Two opposed pistons in this 100 mm bore turn an upright pinion that opens and shuts a valve, on 3 to 8 bar air, outdoors, 2,000 a year. From the bore's middle (x along it, y to the back, z up), the piston seals sweep x 50 to 88 on each side, the pinion's bushes are 48 mm across below and 23 mm above, its 45 mm stop cam turns between z 24 and 49, and M8 stop screws from the front at x ±17, z 43 each take 14.8 kN. The base at z -68 is F07 (55 mm recess, M8 on 70 mm), the top at z 68 has M5 on 80 x 30 mm, and the front at y -60 is a NAMUR pad centred on z -38, with M5 on 24 x 32 mm and G1/4 ports at x ±12, the left feeding the space between the pistons and the right both ends; end caps use M6 screws at y ±42, z 46 and y ±46, z -51. Rubber plugs, 5.6 mm across and 5 mm long, are pressed into both ends of the air passage, which lie outside the caps' seals.

Bore, flat pads and an air passage all run lengthwise, so one extruded section in 6063-T6 gives them all, and 2,000 a year pays for the die. The 5 mm passage beside the bore feeds both ends without a long drilling. Short 4 mm cross drillings join it to the right port and to the bore's ends.

Pressure asks little of the 7 mm wall: 0.8 × 50 / 7 = 6 MPa. The stop screws ask more, so they sit in the solid upper corner of the section. About 24 mm of M8 thread carries 14,800 / (π × 8 × 24) = 25 MPa.

The piece is sawn to 194 mm, which keeps the seals 9 mm inside the ends at full stroke. Over the last 7.5 mm the bore widens to 101.4 mm. The cross drillings open there, so the piston seals pass their edges untouched at assembly, and a ramp leads them into the bore. Honing and hard anodising give the seals a smooth, hard surface.

CAD program (CadQuery, mm):

```python
"""Cylinder."""

from math import radians, sqrt, tan
import cadquery as cq

X, Y, Z = cq.Vector(1, 0, 0), cq.Vector(0, 1, 0), cq.Vector(0, 0, 1)
SIDES = (-1, 1)
PITCH = {3: 0.5, 4: 0.7, 5: 0.8, 6: 1, 8: 1.25, 10: 1.5}
G14 = 13.16
G14_CORE = 11.8
G14_DEPTH = 12.5
LEAD_IN, RAMP = 0.6, 30  # how far a bore's mouth widens for a seal, and at what angle
THREAD_SEAL = 1.5  # cord of the O-rings that a cone of that depth wedges into the stop screws' threads
F07_PCD = 70
SPIGOT_D = 55
RECESS_H = 3
F07 = [(i * F07_PCD / sqrt(8), j * F07_PCD / sqrt(8)) for i in SIDES for j in SIDES]
CYL_D, CYL_L, CYL_H, BARREL_R, SHOULDER_Y, NAMUR_Y, NAMUR_Z = 100, 194, 136, 57, 52, 60, -38
CAP_SCREWS = [(s * y, z) for y, z in ((42, 46), (46, -51)) for s in SIDES]
NAMUR_PORT, NAMUR_HOLES = 12, [(x, z) for x in (-12, 12) for z in (-16, 16)]  # NAMUR pad
TOP_HOLES = [(x, y) for x in (-40, 40) for y in (-15, 15)]
DUCT, DUCT_D = (-35, -47), 5  # air passage to both ends
LOW_BORE = 48
TOP_BORE = 23
CAM_Z = 37.5
CAM_T = 11
CAM_FACE = 10
CAM_ROOM = 46
SETTER = (17, 43)
SPOT_D, SPOT_Z = 34, CYL_H / 2 - 0.5  # machined seat of the pinion's upper washer
MOUTH_D, MOUTH_L = CYL_D + 1.4, 7.5  # wider ends of the bore, where the piston seals pass the cross drillings untouched


def hole(body, d, at, way, depth):
    return body.cut(cq.Solid.makeCylinder(d / 2, depth, cq.Vector(at), way))


def tapped(body, m, at, way, depth):
    """A blind thread, with three pitches of core hole under it."""
    pitch = PITCH[m]
    body = hole(body, m, at, way, depth)
    return hole(body, m - pitch, at, way, depth + 3 * pitch)


def cone(body, d, at, way, length, draft):
    """A core that narrows from d by its draft."""
    end_r = d / 2 - length * tan(radians(draft))
    return body.cut(cq.Solid.makeCone(d / 2, end_r, length, cq.Vector(at), way))


def lead_in(body, d, at, way, size=LEAD_IN):
    """A ramp that leads a seal into a bore along way."""
    return cone(body, d + 2 * size, at, way, 3 * size, RAMP)


def thread_seat(body, m, at, way):
    """A countersink that its O-ring fills, so that the washer presses it to the root of the thread."""
    return cone(body, m + 2 * THREAD_SEAL, at, way, 2 * THREAD_SEAL, 45)


def extrusion():
    """The extrusion along x, with its pads."""
    h, low = CYL_H / 2, NAMUR_Z - 22
    half = [
        (24, 59),
        (SHOULDER_Y, 54),
        (SHOULDER_Y, NAMUR_Z + 24),
        (NAMUR_Y, NAMUR_Z + 21),
        (NAMUR_Y, low),
        (38, low - 1),
    ]
    end = cq.Workplane("YZ", origin=(-CYL_L / 2, 0, 0))
    body = (
        end.polyline([(-y, z) for y, z in half] + half[::-1])
        .close()
        .extrude(CYL_L)
        .edges("|X")
        .filter(lambda e: abs(e.Center().y) > 50 and abs(e.Center().z) > 50)
        .fillet(3)
    )
    body = body.union(end.circle(BARREL_R).extrude(CYL_L))
    for width, z in ((46, h - 10), (74, 10 - h)):
        pad = cq.Workplane("XY").box(CYL_L, width, 20).edges("|X").fillet(1.5)
        body = body.union(pad.translate((0, 0, z)))
    return body


def cross_ducts():
    """Slanted drillings (start, way, depth): from the right port to the passage, and from the bore's ends to it."""
    duct = cq.Vector(0, *DUCT)
    radial = duct.normalized()
    starts = [
        cq.Vector(NAMUR_PORT, -NAMUR_Y, NAMUR_Z + 3),
        *[radial * 46 + X * (s * (CYL_L / 2 - 2)) for s in SIDES],
    ]
    ends = [duct + X * NAMUR_PORT, *[duct + X * (s * (CYL_L / 2 - 10)) for s in SIDES]]
    return [(a, (b - a).normalized(), (b - a).Length) for a, b in zip(starts, ends)]


h = CYL_H / 2
cylinder = extrusion()
cylinder = hole(cylinder, CYL_D, (-CYL_L / 2, 0, 0), X, CYL_L)
cylinder = hole(cylinder, DUCT_D, (-CYL_L / 2, *DUCT), X, CYL_L)
for d, depth in ((SPIGOT_D, RECESS_H), (LOW_BORE, h), (CAM_ROOM, h + CAM_Z + CAM_T + 1), (TOP_BORE, CYL_H)):
    cylinder = hole(cylinder, d, (0, 0, -h), Z, depth)
cylinder = lead_in(cylinder, LOW_BORE, (0, 0, RECESS_H - h), Z)
cylinder = hole(cylinder, SPOT_D, (0, 0, SPOT_Z), Z, 1)
for x, y in F07:
    cylinder = tapped(cylinder, 8, (x, y, -h), Z, 16)
for x, y in TOP_HOLES:
    cylinder = tapped(cylinder, 5, (x, y, h), Z * -1, 8)
for x, z in NAMUR_HOLES:
    cylinder = tapped(cylinder, 5, (x, -NAMUR_Y, NAMUR_Z + z), Y, 9.5)
for s in SIDES:
    for y, z in CAP_SCREWS:
        cylinder = tapped(cylinder, 6, (s * CYL_L / 2, y, z), X * -s, 18)
    mouth = (s * (CYL_L / 2 - MOUTH_L), 0, 0)
    cylinder = hole(cylinder, MOUTH_D, mouth, X * s, MOUTH_L)
    cylinder = lead_in(cylinder, CYL_D, mouth, X * -s)
    port = (s * NAMUR_PORT, -NAMUR_Y, NAMUR_Z)
    cylinder = hole(cylinder, G14, port, Y, G14_DEPTH)
    cylinder = hole(cylinder, G14_CORE, port, Y, 15)
    setter = (s * SETTER[0], -SHOULDER_Y, SETTER[1])
    cylinder = hole(cylinder, 8, setter, Y, SHOULDER_Y - CAM_FACE)
    cylinder = thread_seat(cylinder, 8, setter, Y)
cylinder = hole(cylinder, DUCT_D, (-NAMUR_PORT, -NAMUR_Y, NAMUR_Z), Y, 35)
for start, way, depth in cross_ducts():
    cylinder = hole(cylinder, 4, start, way, depth)

result = cylinder
```
